- A drone of up to 15 kg stands on two skid tubes. This part is the soft foot at each tube's ends.
- It goes on a plain round tube, 20 mm across. The bare length is 128 mm, from a moulded fitting to the outer face of the tube's end plug, which is also 20 mm across.
- The fitting is 26 mm across, on the same axis, and mustn't touch the ground when the aircraft stands.
- At rest it carries about 37 N; in a hard landing on one side, about 150 N.
- Ground: concrete, gravel, wet grass.
- The crew must be able to replace it without tools or glue.
- 800 a year.

Standard foam tube, cut to length, does this job with no tooling. The bore is 19.6 mm on a 20 mm skid, so it is stretched on and grips by itself. A worn one is pulled off over the tube's end.

The outside is 29 mm. That sets the foam's underside 1.5 mm below the 26 mm fitting, so the foam meets the ground first. In a hard landing it squashes, and the fitting then touches and takes the rest.

It fills the whole 128 mm. The fitting stops it from creeping inward, and the long contact keeps the pressure low: 37 N over a strip some 10 mm wide is about 0.03 MPa. The foam's grade has to be tested, as it may yield less than 1.5 mm at that.

The model, in FreeCAD:

```python
"""Skid foam."""

import FreeCAD as App
import Part
from FreeCAD import Vector

FOAM_D = 29
FOAM_BORE = 19.6
FOAM_L = 128

outside = Part.makeCylinder(FOAM_D / 2, FOAM_L)
inside = Part.makeCylinder(FOAM_BORE / 2, FOAM_L)

result = outside.cut(inside)
Part.show(result)
```
